- A coloured trim ring round each front hip of a toy cat, left and right.
- Datum: the hip axis, and the flat seat on the trunk's flank.
- Seat: flat, sunk into the trunk and 52.4 mm across at the bottom and rear; at the front and top, where the trunk falls away, a raised land 51.4 mm across. It has three holes of 2.5 mm on a radius of 23 mm, at 90, 210 and 330 degrees (90 is up).
- Inside it turns the leg's hip disc, 40 mm across, swinging 20 degrees each way.
- The leg's inner face sweeps over it, 4.4 mm above the seat.
- No working load, but children will pick at its edge, and it must stay on.
- Needed: 200,000 a year.

Two moving surfaces bound this ring. The bore is 40.8 mm, which leaves 0.4 mm round the hip disc. The crest is rounded and ends just under 4 mm above the seat, so the leg clears it by about 0.4 mm.

I mould it in pink ABS. The colour is in the material, and ABS glues well to a trunk of the same plastic. The outside is 52 mm, which fills the sunk part of the seat, so there is little edge for a fingernail at the bottom and rear. At the front and top the rim overhangs the 51.4 mm land by 0.3 mm, and a nail can get under it. I have asked the trunk's designer to widen the land to 52.4 mm there before the trunk's mould is made, which puts 0.2 mm of seat outside the rim all round.

Three tapered pegs, 3 mm long, place the ring and give the glue more area. They are symmetrical about the vertical, so one moulding serves both sides. Between the pegs the back has a groove up to 2.3 mm deep. It brings the thick section down to walls of 1.2 to 1.7 mm, which cool evenly and keep the face from sinking there. Grooves that stopped 6 degrees from each peg's middle would leave a solid block there, 4.8 mm long and up to 3.7 mm thick, and the face would sink over it. So they run to 3.5 degrees, which shortens the block to 2.8 mm, and a 1.2 mm hole goes up through each peg and 2 mm into the ring. That leaves about 2.2 mm at the thickest, not far above the walls beside it, so any sink there will be slight.

The model, in build123d:

```python
"""Front ring."""

import math
from build123d import *

RING_D, RING_BORE, RING_H, RING_CREST = 52, 40.8, 4, 21.8
RING_GROOVE = [(21.6, 0), (24.5, 0), (24.4, 1), (22.8, 2.2), (21.7, 2.3)]  # in its back: radius, depth
RING_PEG_R, RING_PEGS, PEG_D, PEG_L = 23, {"front": (90, 210, 330), "rear": (90, 245, 295)}, 2.4, 3  # the pegs' angles; this ring takes the front ones
GROOVE_END, PEG_HOLE_D, PEG_HOLE_RISE = 3.5, 1.2, 2  # degrees from a peg's middle to the groove; the hole up each peg, and its depth in the ring


def sin(angle):
    return math.sin(math.radians(angle))


def cos(angle):
    return math.cos(math.radians(angle))


def tan(angle):
    return math.tan(math.radians(angle))


def polar(radius, angle, centre=(0, 0)):
    return centre[0] + radius * cos(angle), centre[1] + radius * sin(angle)


def outline(corners, inset=0):
    """A flat polygon; a corner's third number is its radius. inset moves every side inward."""
    points = [Vector(*c[:2]) for c in corners]
    hand = math.copysign(1, sum(a.cross(b).Z for a, b in zip(points, points[1:] + points[:1])))
    runs = []
    for k, corner in enumerate(corners):
        come, go = (points[k] - points[k - 1]).normalized(), (points[(k + 1) % len(points)] - points[k]).normalized()
        tip = points[k] + Vector(0, 0, hand).cross(come + go) * (inset / (1 + come.dot(go)))
        radius = sum(corner[2:]) and corner[2] - inset * math.copysign(1, hand * come.cross(go).Z)
        half = come.get_angle(go) / 2
        runs.append([tip - come * radius * tan(half), tip + (go - come).normalized() * radius * (1 / cos(half) - 1), tip + go * radius * tan(half)] if radius > 0 else [tip])
    edges = []
    for run, following in zip(runs, runs[1:] + runs[:1]):
        edges += [Edge.make_three_point_arc(*run)] if len(run) > 1 else []
        edges.append(Edge.make_line(run[-1], following[0]))
    return Face(Wire(edges))


def turned(profile):
    """A polygon of (radius, z) revolved about z."""
    return Solid.revolve(Plane((0, 0, 0), x_dir=(cos(37), sin(37), 0), z_dir=(sin(37), -cos(37), 0)) * outline(profile), 360, Axis.Z)


def sector(inner_d, outer_d, start, end, z0, z1):
    """A part of a flat ring, between two angles."""
    section = Plane((0, 0, 0), x_dir=(cos(start), sin(start), 0), z_dir=(sin(start), -cos(start), 0)) * outline([(inner_d / 2, z0), (outer_d / 2, z0), (outer_d / 2, z1), (inner_d / 2, z1)])
    return Solid.revolve(section, end - start, Axis.Z)


kind = "front"

with BuildPart() as ring:
    add(turned([(RING_BORE / 2, 0), (RING_D / 2, 0), (RING_D / 2, 1.1), (RING_CREST + 1.6, RING_H - 0.5, 4), (RING_CREST - 0.6, RING_H + 0.1, 0.8), (RING_BORE / 2, RING_H - 1)]))
    pegs = RING_PEGS[kind]
    for start, end in zip(pegs, (*pegs[1:], pegs[0] + 360)):
        if end - start > 90:  # true of all three gaps on this ring
            add(turned(RING_GROOVE) & sector(RING_BORE, RING_D, start + GROOVE_END, end - GROOVE_END, 0, RING_H), mode=Mode.SUBTRACT)
    with Locations(*(polar(RING_PEG_R, angle) for angle in pegs)):
        Cone(PEG_D / 2 - 0.15, PEG_D / 2, PEG_L, align=(Align.CENTER, Align.CENTER, Align.MAX))
    with Locations(*((*polar(RING_PEG_R, angle), PEG_HOLE_RISE) for angle in pegs)):  # cored, or the face would sink over the pegs
        Cylinder(PEG_HOLE_D / 2, PEG_L + PEG_HOLE_RISE, align=(Align.CENTER, Align.CENTER, Align.MAX), mode=Mode.SUBTRACT)

result = ring.part
```
